Between its load wheel and its tip, the leg of a driverless stacker is open at the top. This part closes it over a sensor cable.

From the wheel's axis toward the tip, and from the floor up:
- The tyre has a radius of 142.5 mm and its axis is 142.5 mm high.
- The leg's side plates are 86 mm apart. Their tops are 210 mm high up to 400 mm from the axis, then slope to 95 mm at 595 mm. The cover should be flush with them.
- A cross rib, 20 mm wide, is centred at 222 mm with its top at 204 mm and an M6 thread in the middle.
- The end plate's top is 89.5 mm high, from 583 to 595 mm.
- Someone may step on it: 1 kN anywhere.
- It comes off for cable repairs.
- 60 a year.

A foot is the load that counts. I use an 85 mm strip of 6 mm S355, laser-cut and folded once, so it follows the level and the slope in one piece. Resting on the rib, 6 mm also brings it flush with the side plates.

Toward the wheel it overhangs the rib by 77.5 mm, and 1 kN at the edge bends it with 152 MPa. Between rib and tip it spans about 360 mm, where the same foot gives 176 MPa. Both are well under yield.

The edge by the wheel stops 134.5 mm from the axis, which leaves 5 mm to the tyre. The sides have 0.5 mm each, so the cover drops in between welded plates. One M6 screw into the rib holds it, and the sloping end stands 0.3 mm over the end plate, which catches it under a foot.

The model, in FreeCAD:

```python
"""Leg cover. x runs across from the leg's middle, y toward the tip with the wheel's axis at y = 1805, and z up from the floor; FLOOR is the height of the leg's underside."""

import FreeCAD as App
import Part
from FreeCAD import Vector
from math import atan2, cos, sin, tan

X = Vector(1, 0, 0)
Z = Vector(0, 0, 1)
CLEAR = {3: 3.4, 4: 4.5, 5: 5.5, 6: 6.6, 8: 9, 10: 11, 12: 13.5, 16: 17.5, 18: 18.5, 20: 22, 22: 22.3}
FLOOR = 40
LEG_W = 110
LEG_T = 12
LEG_TOP = 210
LEG_SLOPE = 2205
LEG_END = 2400
LEG_TIP = 95
LEG_GAP = LEG_W - 2 * LEG_T
LEG_COVER_T = 6
LOAD_Y = 1805
LOAD_D = 285
RIB_Y = 2027

LEG = [(LEG_END, FLOOR), (LEG_END, LEG_TIP), (LEG_SLOPE, LEG_TOP)]

half = LEG_GAP / 2 - 0.5
bend_r = 10  # inside radius
outer_r = bend_r + LEG_COVER_T
(tip_y, tip_z), (slope_y, slope_z) = LEG[1:]
angle = atan2(slope_z - tip_z, tip_y - slope_y)
start_y = LOAD_Y + LOAD_D / 2 - 8
centre = Vector(-half, slope_y - outer_r * tan(angle / 2), slope_z - outer_r)


def on_bend(r, turn):
    """The point of the bend at radius r, turned from the top toward the tip."""
    return centre + Vector(0, r * sin(turn), r * cos(turn))


start = Vector(-half, start_y, LEG_TOP)
start_in = start - Z * LEG_COVER_T
tip = Vector(-half, tip_y, tip_z)
tip_in = tip - Vector(0, sin(angle), cos(angle)) * LEG_COVER_T
outer = [on_bend(outer_r, turn) for turn in (0, angle / 2, angle)]
inner = [on_bend(bend_r, turn) for turn in (angle, angle / 2, 0)]

profile = Part.Wire([
    Part.LineSegment(start, outer[0]).toShape(),
    Part.Arc(*outer).toShape(),
    Part.LineSegment(outer[2], tip).toShape(),
    Part.LineSegment(tip, tip_in).toShape(),
    Part.LineSegment(tip_in, inner[0]).toShape(),
    Part.Arc(*inner).toShape(),
    Part.LineSegment(inner[2], start_in).toShape(),
    Part.LineSegment(start_in, start).toShape(),
])
cover = Part.Face(profile).extrude(X * (2 * half))
cover = cover.cut(Part.makeCylinder(CLEAR[6] / 2, LEG_COVER_T + 2, Vector(0, RIB_Y, LEG_TOP + 1), Z * -1))

result = cover
Part.show(result)
```
